A model car has ten small pivots where a plastic ear turns on a threaded plastic block: the steering kingpins, the rear hubs and the steering cranks. One part is to serve them all.

Every pivot, measured from the block's face:
- ear from 0.2 to 3.0 mm, with a 3.1 mm hole
- M2 thread in the block, with a 2.2 x 0.4 mm counterbore at its mouth

Depth available:
- kingpin block 9 mm thick, entered from both ends on one axis
- rear hub 5 mm of thread, blind
- steering link 3.8 mm, open behind

Duty:
- ears swing up to about 30° and must never be clamped
- up to 45 N across the ear in a hard landing
- vibration, grit, damp
- fitted with a hand key

Needed: 300,000 a year.

The ear must turn while the screw is tight, so the screw needs a shoulder that bottoms on the block. It is 3.2 mm long against 3.0 mm to the ear's far face, which leaves 0.2 mm under the head, and 2.95 mm in diameter for the 3.1 mm hole.

The kingpin block sets the thread's length. Two screws meet in 9 mm, so each gets 4.4 mm and their ends stay 0.2 mm apart. The same length fits the blind hub. The thread ends 0.4 mm below the shoulder, where the counterbore takes the run-out.

With 45 N at the middle of the ear, 1.6 mm above the block's face and 2.0 mm above the first thread, the thread's core bends with 45 x 2.0 / 0.34 = 265 MPa. Bolt steel at 30 HRC has ample margin.

At 300,000 a year, cold heading and thread rolling are the obvious route, so the 4 mm head, its 1.5 mm socket and the shoulder have no undercut. Zinc guards against damp, and a nylon patch on the thread against vibration.

CAD program (CadQuery, mm):

```python
"""Pin screw. z = 0 is the underside of the head; the block's face is at z = -SHOULDER_L."""

from math import cos, pi
import cadquery as cq

PLAY = 0.2
SNUG = 0.15
KEY = 1.5
EAR = 2.8
SHOULDER_HOLE = 3.1
SHOULDER_L = EAR + 2 * PLAY
PIN_SCREW_L = 4.4
SHOULDER_D = SHOULDER_HOLE - SNUG


def turned(points):
    """Revolves a half section (r, z) about z."""
    return cq.Workplane("XZ").polyline(points).close().revolve(360, (0, 0), (0, 1))


SCREW_HEAD, HEAD_SOCKET = [(2, 0), (2, 0.4), (1.7, 0.9), (1.1, 1.3), (0, 1.3)], (KEY, 1.3, 0.4)
SHOULDER = [(1, -SHOULDER_L), (SHOULDER_D / 2, -SHOULDER_L), (SHOULDER_D / 2, 0), *SCREW_HEAD]
PIN_SCREW = [(0, -SHOULDER_L - PIN_SCREW_L), (1, -SHOULDER_L - PIN_SCREW_L), *SHOULDER]

af, z0, z1 = HEAD_SOCKET
socket = cq.Workplane("XY", origin=(0, 0, z1)).polygon(6, af / cos(pi / 6)).extrude(z0 - z1)

result = turned(PIN_SCREW).cut(socket)
```
